Between a boring machine's feed cylinder and its carriage sits a floating joint. This part links that joint to a fork on the carriage. All lie on one axis; the fork's rear face is the datum.
- Joint: its body ends 36 mm behind the datum. From it an M12 × 1.25 stud projects 22 mm toward the fork, with a 6 mm lock nut.
- Fork: 20 mm thick, with a slot 14.5 mm wide and open below. It must be clamped between a shoulder at the rear and a standard M14 nut, 12.8 mm high, in front.
- A spanner must hold the part while either nut is tightened.
- Length adjustable by a millimetre or two at assembly.
- Force: 780 N push, 650 N pull, ten cycles a minute.
- Dusty air. 300 a year.

Hexagon bar, 19.05 mm across flats, supplies the spanner grip without milling. Its end also makes the shoulder, which overlaps the 14.5 mm slot by more than 2 mm on each side.

The hexagon is 28 mm long. Of the 36 mm between fork and joint, 8 mm remain: 6 for the lock nut and 2 for adjustment. The joint's stud then enters by 14 mm, more than one diameter, and the thread is 17 mm deep so that it never bottoms.

In front a 14 mm stud projects 36 mm: 20 through the fork, 12.8 for the nut and about 3 over. Only its last 22 mm are threaded, so most of the part inside the fork is plain. On the return stroke the pull by itself puts 650 / 115, or about 6 MPa, on the M14 thread with its 115 mm² of section. Clamping the fork puts on far more: a nut tightened to 40 N·m pulls with about 40 / (0.2 × 0.014) = 14,300 N, or 124 MPa.

That is a third of the 375 MPa or so at which cold-drawn 11SMnPb30 yields. It allows this free-cutting steel, which turns and threads quickly. The part is blackened against rust.

CAD program (build123d, mm):

```python
"""Joint lever. z = 0 is its rear end, toward the joint, and +z points forward: the fork's rear face, the datum, is at z = 28.
REAR and UP only name the program's +x and +z."""

from math import cos, radians, sin
from build123d import *

REAR = (1, 0, 0)
UP = (0, 0, 1)
PITCH = {4: 0.7, 5: 0.8, 6: 1, 8: 1.25, 10: 1.5, 12: 1.75, 14: 2}
EDGE_BREAK = 0.5
CHAMFER = 1
DRILL_POINT, TAP_LEAD = 0.3, 2  # diameters that a drill's point is long; pitches drilled under a tap
LEVER_L = 28
LEVER_STUD_L = 36
FEED_ROD_PITCH = 1.25
LEVER_FLATS = 19.05
LEVER_TAP = 17


def plan(z):
    return Plane.XY.offset(z)


def seat(at, way=UP, spin=0):
    """The place of a piece whose own z points that way."""
    return Plane(at, x_dir=UP if way[0] else REAR, z_dir=way).location * Rot(0, 0, spin)


def step(at, way, length):
    return tuple(a + w * length for a, w in zip(at, way))


def polar(r, angle):
    return r * cos(radians(angle)), r * sin(radians(angle))


def outline(plane, points):
    """A sketch through corners (u, v) or (u, v, radius)."""
    with BuildSketch(plane) as sketch:
        with BuildLine():
            Polyline(*[p[:2] for p in points], close=True)
        make_face()
        for u, v, r in (p for p in points if len(p) > 2 and p[2]):
            fillet(sketch.vertices().sort_by_distance((u, v, 0))[0], r)
    return sketch.sketch


def hexagon(z, flats):
    return outline(plan(z), [polar(flats / 2 / cos(radians(30)), a) for a in range(0, 360, 60)])


def boss(places, way, d, length, mode=Mode.ADD):
    with Locations(*[seat(at, way) for at in places]):
        Cylinder(d / 2, length, align=(Align.CENTER, Align.CENTER, Align.MIN), mode=mode)


def drill(places, way, d, depth):
    boss(places, way, d, depth, Mode.SUBTRACT)


def cone(places, way, d, length):
    with Locations(*[seat(at, way) for at in places]):
        Cone(d / 2, 0, length, align=(Align.CENTER, Align.CENTER, Align.MIN), mode=Mode.SUBTRACT)


def blind(places, way, d, depth):
    """Holes that end in the drill's point."""
    drill(places, way, d, depth)
    cone([step(at, way, depth) for at in places], way, d, DRILL_POINT * d)


def core_d(d, pitch=None):
    return round(d - (pitch or PITCH[d]) + 0.01, 1)


def tap(places, way, d, depth, pitch=None):
    """Blind threads, with the drilled hole under them."""
    blind(places, way, core_d(d, pitch), depth + TAP_LEAD * (pitch or PITCH[d]))
    drill(places, way, d, depth)


def turn(profile, mode=Mode.ADD):
    """Revolves corners (radius, z) about z."""
    revolve(outline(Plane.XZ, profile), Axis.Z, mode=mode)


def shaft(start, *steps, bevel=EDGE_BREAK):
    """Steps (diameter, end) along z, with both ends chamfered."""
    starts = [start, *[end for _, end in steps]]
    profile = [(d / 2, z) for (d, end), begin in zip(steps, starts) for z in (begin, end)]
    (r0, z0), (r1, z1) = profile[0], profile[-1]
    turn([(0, z0), (r0 - bevel, z0), (r0, z0 + bevel), *profile[1:-1], (r1, z1 - bevel), (r1 - bevel, z1), (0, z1)])


with BuildPart() as lever:
    extrude(hexagon(0, LEVER_FLATS), LEVER_L)
    shaft(LEVER_L - 1, (14, LEVER_L + LEVER_STUD_L), bevel=CHAMFER)
    tap([(0, 0, 0)], UP, 12, LEVER_TAP, FEED_ROD_PITCH)

result = lever.part
```
